- Two of these hold a steerable nose-gear strut, one above the other, on the front of a flat 8 mm metal plate. The same piece must serve in both places, one turned over.
- Datum: the strut's axis. The plate's front face is 26 mm behind it and parallel.
- Each holds a 6003 ball bearing: 17 mm bore, 35 outside, 10 wide. The strut and a 22 mm spacer pass through.
- On a hard landing the lower bearing pushes back with 2.0 kN and up with 750 N. The upper one pulls forward, off the plate, with 1.75 kN.
- It has to come off from the front after the fuselage is closed, and go back in line.
- Dust and spray.
- 24 a year.

Alignment decides this part: two bearings on one strut bind if either moves after service. Each block is therefore milled from 6061 with its seat bored true to the rear face, and two 4 mm dowels, 30 mm apart, bring it back to place. The dowels also take the upward push.

The block is 16 mm thick. The seat is 34.98 mm for a light press and 10 mm deep. Behind it the bore narrows to 30 mm, which leaves a ledge for the outer ring and clears the spacer. With one block turned over, the two ledges hold the strut both ways.

Ears 8 mm thick carry an M5 screw each, 64 mm apart, driven from the front. The upper bearing pulls 3 mm to one side of the screws' line, so the block pries on its far edge, 8 mm from the screws and 11 mm from the pull: 1,750 x 11 / 8 / 2 = 1,200 N a screw, against the 13.8 kN proof load of an M5 of class 12.9. The front corners are rounded at 20 mm, and 5.5 mm of wall remain ahead of the bearing.

CAD program (OpenSCAD, mm):

```openscad
// Bearing block. Dowelled to the plate and screwed from the front, so that it can be taken off in the closed fuselage. Its seat opens at z = 0.

$fn = 96;
eps = 0.01;

SIDES = [-1, 1];  // port, starboard
CLEAR_5 = 5.5;  // clearance hole
TIGHT = 0.02;  // interference of pins and bearings
STRUT_BEARING = [17, 35, 10];  // bore, outside, width
PLATE_X = 26;
PLATE = 8;
BEARING_BLOCK = 16;
BLOCK_EAR = 8;
BLOCK_EAR_HALF = 38;
BLOCK_SCREW_Y = 32;
BLOCK_DOWEL_Y = 15;
DOWEL = [4, 16];  // diameter, length

outside = STRUT_BEARING[1];
width = STRUT_BEARING[2];
block_half = 23;
corner = 20;
ear_fillet = 4.5;

// Drilled down from z = 0, with a 118 degree point.
module blind_hole(d, depth) {
    rotate_extrude()
        polygon([
            [0, eps],
            [d / 2, eps],
            [d / 2, -depth],
            [0, -depth - d / 2 / tan(59)]
        ]);
}

module body() {
    hull() {
        for (side = SIDES)
            translate([corner - block_half, side * (block_half - corner)])
                circle(corner);
        translate([PLATE_X - BLOCK_EAR, -block_half])
            square([BLOCK_EAR, 2 * block_half]);
    }
}

module outline() {
    offset(r = -ear_fillet) offset(delta = ear_fillet) {
        body();
        translate([PLATE_X - BLOCK_EAR, -BLOCK_EAR_HALF])
            square([BLOCK_EAR, 2 * BLOCK_EAR_HALF]);
    }
}

difference() {
    linear_extrude(BEARING_BLOCK)
        difference() {
            outline();
            circle(d = outside - 5);
        }

    // bearing seat
    translate([0, 0, -eps])
        cylinder(d = outside - TIGHT, h = width + eps);

    for (side = SIDES) {
        // screws
        translate([PLATE_X - BLOCK_EAR - eps, side * BLOCK_SCREW_Y, BEARING_BLOCK / 2])
            rotate([0, 90, 0])
                cylinder(d = CLEAR_5, h = BLOCK_EAR + 1 + eps);

        // dowels
        translate([PLATE_X, side * BLOCK_DOWEL_Y, BEARING_BLOCK / 2])
            rotate([0, 90, 0])
                blind_hole(DOWEL[0] + 0.05, DOWEL[1] - PLATE + 1);
    }
}
```
